A shaft drive has to be mounted on the wall of a vacuum body, and this part joins the two. Datum: its outer face and the shaft axis.

The wall is 4 mm stainless sheet with its outer face 8 mm behind the datum. A lever sweeps close to the wall's inner face, so nothing may stand proud there, weld included. The drive has a 64 mm round foot and three M6 screws at (±25, 0) and (0, −25), which reach 7 mm behind the datum. A seal cartridge with a 26 mm neck, 10.5 mm long, slides in from outside. It carries an O-ring on the neck and is held by four M3 screws on a 33 mm circle, at 45° to the M6 screws.

In a stall the shaft is loaded with 1 kN, 37 mm behind the datum. The body is baked at 150 °C.

Turned 304 welds to the wall and gives a true bore for the cartridge's O-ring. The flat disc, 64 mm across and 8 mm thick, matches the drive's foot and spreads the stall load over the thin wall.

A 38 mm spigot passes through the wall and is welded from the vacuum side, which leaves no crevice there. It ends 10.5 mm behind the datum, 1.5 mm short of the wall's inner face, so the bead stays below that face and clear of the lever.

The M6 threads lie outside the spigot. They can go right through the disc, because they end against the wall's air side. The M3 threads fall within the spigot, so they are blind, drilled 7 mm deep. A 1 mm chamfer at the mouth of the 26 mm bore leads the O-ring in without cutting it.

The part in FreeCAD (millimetres):

```python
"""Shaft boss."""

import FreeCAD as App
import Part
from FreeCAD import Vector
from math import cos, radians, sin

BODY_T = 48
PANEL_T = 4
HOUSING_Y = -38
BARRIER_T = 6
BOSS_D, BOSS_SPIGOT, BOSS_T = 64, 38, -HOUSING_Y - BODY_T / 2 - BARRIER_T
NECK_D, NECK_L = 26, BOSS_T + PANEL_T - 1.5  # the spigot ends short, so that its bead stays below the panel's inner face
CARTRIDGE_CIRCLE = 33
MOUNTS = [(-25, 0), (25, 0), (0, -25)]
CARTRIDGE_TAP = (3, 6, 7)
CORE = {2: 1.6, 3: 2.5, 4: 3.3, 5: 4.2, 6: 5, 8: 6.8, 16: 14.5}  # tap drills


def polar(r, angle):
    return r * cos(radians(angle)), r * sin(radians(angle))


def ring_of(d, count):
    """Evenly spaced places that straddle the centre lines."""
    return [polar(d / 2, 360 * (i + 0.5) / count) for i in range(count)]


CARTRIDGE_SCREWS = ring_of(CARTRIDGE_CIRCLE, 4)


def disc(d, z0, z1, place=(0, 0)):
    """Feature: a round boss or bore between two levels, at the given place."""
    return Part.makeCylinder(d / 2, z1 - z0, Vector(*place, z0))


def tapped(size, thread, drilled, place):
    """Feature: a blind tapped hole down from the given place."""
    return [disc(CORE[size], -drilled, 0, place), disc(size, -thread, 0, place)]


body = disc(BOSS_D, -BOSS_T, 0).fuse(disc(BOSS_SPIGOT, -NECK_L, 0)).removeSplitter()
body = body.cut(disc(NECK_D, -NECK_L, 0))
body = body.cut(Part.makeCone(NECK_D / 2, NECK_D / 2 + 1, 1, Vector(0, 0, -1)))
for place in MOUNTS:
    body = body.cut(disc(6, -BOSS_T, 0, place))
for place in CARTRIDGE_SCREWS:
    for bore in tapped(*CARTRIDGE_TAP, place):
        body = body.cut(bore)

result = body.removeSplitter()
Part.show(result)
```
